- Closes the underside of a hollow leg of a driverless forklift. The leg carries a track on which a loaded mast rolls.
- Datum: truck centreline x = 0, front y = 0, ground z = 0, in mm.
- Two upright walls stand on it: one with its outer face at x = 590, the other at x = 870.
- It meets a front plate whose rear face is at y = 18, and a rear wall whose front face is at y = 2,192.
- The walls' lower edges are at z = 70. Nothing may hang below z = 60.
- A roller puts 27 kN on the track anywhere between the axles, 1,730 apart. The track's centre is at z = 275.
- Dry indoor floor, with dust and stray knocks.
- 60 a year.

The part is the lower flange of a beam, so it works in tension between the axles. With the roller at mid-span the moment is 27 kN × 1,730 / 4 = 11.7 kN m. Over the 210 mm from track centre to floor, that is 56 kN in the plate.

I use S355 plate, 280 by 2,174 by 10 mm. Its 2,800 mm² then sees about 20 MPa. Ten millimetres fills the height between the walls and the ground limit, and gives both walls a firm edge to weld to.

The plate stays a plain rectangle with no openings, so it closes the leg along its whole length. Laser cutting gives straight edges that locate the walls. The edges are broken for hands and paint, and the plate is painted with the welded frame.

The part in CadQuery (millimetres):

```python
"""Leg floor. x and y are the truck's; the underside is drawn on z = 0 and lies at z = 60 in the truck."""

import cadquery as cq

LENGTH = 2210
BAY = 590  # half the clear width of the bay
FLOOR_T = 10
WALL_T = 12
BAND_T = 6
LEG_Y0, LEG_Y1 = BAND_T + WALL_T, LENGTH - BAND_T - WALL_T
LEG_X = 870  # outer face of the box beam in each leg

x0 = BAY
x1 = LEG_X
y0 = LEG_Y0
y1 = LEG_Y1
t = FLOOR_T

result = (
    cq.Workplane("XY")
    .box(x1 - x0, y1 - y0, t, centered=False)
    .translate((x0, y0, 0))
)
```
